- One of two side rails of a gravity roller lane for 25 kg boxes.
- Datum: the entry end, top edge, inner face. The lane is 2,375 mm long.
- 21 rollers of 40 mm, on sprung 10 mm axles that reach 10 mm into the rail. Axles lie 24 mm down, the first at 40 mm, then every 112 mm.
- Three cross ties, M6, 96 mm down, at 96, 632 and 1,160 mm.
- Three feet on the inner face, M6, 96 mm down, at 203, 1,318 and 1,728 mm. Their screws come from inside, and no spanner reaches the outside.
- Two end plates, M6 into the far end, 6 mm from the inner face, 24 and 96 mm down.
- Load: 600 N spread along the rail. The last 647 mm overhangs.
- 40 a year, indoors.

Everything repeats along one straight line, so the features belong in a section. I use a hollow 6063-T6 profile, 25 mm wide and 120 mm high, sawn to length, drilled and powder coated.

Two grooves run along the outer face, 24 and 96 mm down. In the lower one, square nuts bear on the groove's floor and cannot turn, so the feet can be screwed on from inside. The ties' screw heads sit in the same groove.

Behind each groove is a 12 mm deep web. The axles rest in 10.2 mm holes through the upper web, which gives their 10 mm ends a full seat. Each web also has a 5 mm port, tapped M6 at the far end for the end plates.

The overhang carries about 0.25 N/mm, or 53 Nm at the last foot. At 120 mm high the rail sees only a few MPa.

The model, in CadQuery:

```python
"""Far roller rail."""

import math
import cadquery as cq

CLEAR = {3: 3.4, 4: 4.5, 5: 5.5, 6: 6.6, 8: 9, 10: 11}
TUBE = 50
HALF = TUBE / 2
TOWER_L = 1350
SIDE_L = TOWER_L - 2 * TUBE
LEG_X = SIDE_L + HALF
FOOT_X = (-250, 865, LEG_X)
SLOT_MOUTH, SLOT_LIP, SLOT_WIDE, SLOT_KNEE, SLOT_FLOOR, SLOT_DEPTH = 10.5, 4, 20, 8, 11, 13
PROFILE_R = 2
PROFILE_WALL = 2.5
WEB = 14
PORT_D = 5
PORT_TAP = 24
RAIL_IN = 280
ROLLER_AXLE = 10
GRAVITY_AT, FALL = (-450, 0, 350), 1.5
GRAVITY_L, GRAVITY_W, GRAVITY_H, GRAVITY_GROOVES = 2375, 25, 120, (-24, -96)
ROLLER_X = [40 + 112 * k for k in range(21)]
GRAVITY_TIES = (96, 632, 1160)
PORT_Y = RAIL_IN + 6


def t_slots(width, grooves, length):
    """Slots along x whose mouths lie at y = width and open toward +y."""
    half = [(0, SLOT_MOUTH), (SLOT_LIP, SLOT_MOUTH), (SLOT_LIP, SLOT_WIDE), (SLOT_KNEE, SLOT_WIDE), (SLOT_DEPTH, SLOT_FLOOR)]
    slots = cq.Workplane("YZ")
    for z in grooves:
        points = [(width - deep, z + wide / 2) for deep, wide in half]
        points += [(width - deep, z - wide / 2) for deep, wide in half[::-1]]
        slots = slots.polyline(points).close()
    return slots.extrude(length)


def rail_profile(width, height, grooves, port, length):
    """Conveyor side profile; y = 0 is its inner face, z = 0 its top. Behind each groove is a web with a screw port."""
    wall, housing = PROFILE_WALL, SLOT_WIDE + 2 * PROFILE_WALL
    housing_deep = SLOT_DEPTH - wall
    outer = (
        cq.Workplane("YZ")
        .center(width / 2, -height / 2)
        .rect(width, height)
        .extrude(length)
        .edges("|X")
        .fillet(PROFILE_R)
    )
    cavity = (
        cq.Workplane("YZ")
        .center(width / 2, -height / 2)
        .rect(width - 2 * wall, height - 2 * wall)
        .extrude(length)
    )
    webs = (
        cq.Workplane("YZ")
        .pushPoints([(width / 2, z) for z in grooves])
        .rect(width - 2 * wall, WEB)
        .extrude(length)
    )
    housings = (
        cq.Workplane("YZ")
        .pushPoints([(width - wall - housing_deep / 2, z) for z in grooves])
        .rect(housing_deep, housing)
        .extrude(length)
    )
    ports = (
        cq.Workplane("YZ")
        .pushPoints([(port, z) for z in grooves])
        .circle(PORT_D / 2)
        .extrude(length)
    )
    return (
        outer.cut(cavity)
        .union(webs)
        .union(housings)
        .cut(t_slots(width, grooves, length))
        .cut(ports)
    )


def drill(points, d, depth):
    """Round cutters that start at (x, z) points on the inner face and run along +y."""
    return cq.Workplane("XZ").pushPoints(points).circle(d / 2).extrude(-depth)


FOOT_BOLTS = [(x - GRAVITY_AT[0] - GRAVITY_GROOVES[1] * math.sin(math.radians(FALL))) / math.cos(math.radians(FALL)) for x in FOOT_X]

port_taps = (
    cq.Workplane("YZ", origin=(GRAVITY_L, 0, 0))
    .pushPoints([(PORT_Y - RAIL_IN, z) for z in GRAVITY_GROOVES])
    .circle(6 / 2)
    .extrude(-PORT_TAP)
)

rail = (
    rail_profile(GRAVITY_W, GRAVITY_H, GRAVITY_GROOVES, PORT_Y - RAIL_IN, GRAVITY_L)
    .cut(drill([(x, GRAVITY_GROOVES[0]) for x in ROLLER_X], ROLLER_AXLE + 0.2, GRAVITY_W - SLOT_DEPTH))
    .cut(drill([(x, GRAVITY_GROOVES[1]) for x in (*GRAVITY_TIES, *FOOT_BOLTS)], CLEAR[6], GRAVITY_W - SLOT_DEPTH))
    .cut(port_taps)
)

result = rail
```
